A plotter's power inlet and voltage converter sit above its circuit board on this piece. Origin: midway between its two posts, x forward.

- Posts: M3 threads at (0, ±8), 5 mm across.
- Converter, 43 × 20.5 mm, on top: M3 screws at (12.3, −8.2) and (42.3, −23.8), with 2 mm collars under its board.
- USB-C inlet, hung below: M2 screws at (5.5, 8) and (20.5, 8). Its housing stands up 0.8 mm between them, 9.1 mm wide, from y 2.1 to 11.5. The plug enters from +y with up to 20 N.
- The controller below must lift straight out: keep x 15 to 33 free below y −28.3.
- The converter's wires need a way down past the edges.
- Indoor use. 1,000 a year, without dies.

All the fixing points lie in one plane, so a flat plate is enough: 2 mm 5052, laser-cut and tumbled, with no bends.

The plug gives the largest load. Its 20 N acts 13 mm ahead of the post line, a moment of 260 N·mm. Across posts 16 mm apart that is 16 N sideways at each, besides 10 N of direct push, which a 2 mm plate bears easily.

A notch 9.6 mm wide and open to the edge takes the raised part of the inlet, with 0.25 mm on each side. The ears' M2 screws go in beside it.

From the posts the plate runs as a slanting arm to the converter's far screw, 42 mm ahead. It follows the diagonal of the two screws and leaves the converter's other corners open, so wires can pass there. Its lowest edge is at y −27.5, clear of the controller's way out.

The part in FreeCAD (millimetres):

```python
"""Shelf. x and y run from the middle of the plotter's base, so the point midway between the posts is (-75.3, 30); z = 0 is the underside."""

import math
import FreeCAD as App
import Part
from FreeCAD import Vector

SHEET = 2
M3_CLEAR = 3.4
M2_CLEAR = 2.2
POST_X = -75.3
RADIO_Y = 30
POST_PITCH = 16
POSTS = [(POST_X, RADIO_Y + side * POST_PITCH / 2) for side in (-1, 1)]
SHELF_REAR = -79
SHELF_EDGE = 41.7
CONVERTER = (-48, 14)
CONVERTER_HOLES = [(-15, 7.8), (15, -7.8)]
CONVERTER_SCREWS = [(CONVERTER[0] + x, CONVERTER[1] + y) for x, y in CONVERTER_HOLES]
INLET = (-62.3, 38)
INLET_PITCH = 15
INLET_NOTCH = 9.6
INLET_BACK = 31
INLET_SCREWS = [(INLET[0] + side * INLET_PITCH / 2, INLET[1]) for side in (-1, 1)]


def rounded(*corners):
    """An outline through corners (x, y), or (x, y, radius) where they are rounded."""
    points = [Vector(corner[0], corner[1], 0) for corner in corners]
    edges = []
    ends = []
    for i, corner in enumerate(corners):
        point = points[i]
        if len(corner) == 2:
            ends.append((point, point))
            continue
        radius = corner[2]
        before = (points[i - 1] - point).normalize()
        after = (points[(i + 1) % len(points)] - point).normalize()
        half = before.getAngle(after) / 2
        start = point + before * (radius / math.tan(half))
        end = point + after * (radius / math.tan(half))
        middle = point + (before + after).normalize() * (radius / math.sin(half) - radius)
        edges.append(Part.Arc(start, middle, end).toShape())
        ends.append((start, end))
    for i in range(len(ends)):
        edges.append(Part.LineSegment(ends[i - 1][1], ends[i][0]).toShape())
    return Part.Face(Part.Wire(Part.sortEdges(edges)[0]))


def shelf_outline():
    x0, x1, near = INLET[0] - INLET_NOTCH / 2, INLET[0] + INLET_NOTCH / 2, POSTS[0][1] - 4.5
    x, y = CONVERTER_SCREWS[1]
    return rounded((SHELF_REAR, near, 2), (SHELF_REAR, SHELF_EDGE, 2), (x0, SHELF_EDGE, 0.5), (x0, INLET_BACK, 1), (x1, INLET_BACK, 1),
                   (x1, SHELF_EDGE, 0.5), (-52, SHELF_EDGE, 1), (-52, 29, 2), (x + 4, y + 6, 3), (x + 4, y - 3.7, 3),
                   (x - 7, y - 3.7, 3), (-66, near, 3))


def make_shelf():
    shelf = shelf_outline().extrude(Vector(0, 0, SHEET))
    holes = [Part.makeCylinder(M3_CLEAR / 2, SHEET + 2, Vector(x, y, -1)) for x, y in POSTS + CONVERTER_SCREWS]
    holes += [Part.makeCylinder(M2_CLEAR / 2, SHEET + 2, Vector(x, y, -1)) for x, y in INLET_SCREWS]
    return shelf.cut(holes)


result = make_shelf()
Part.show(result)
```
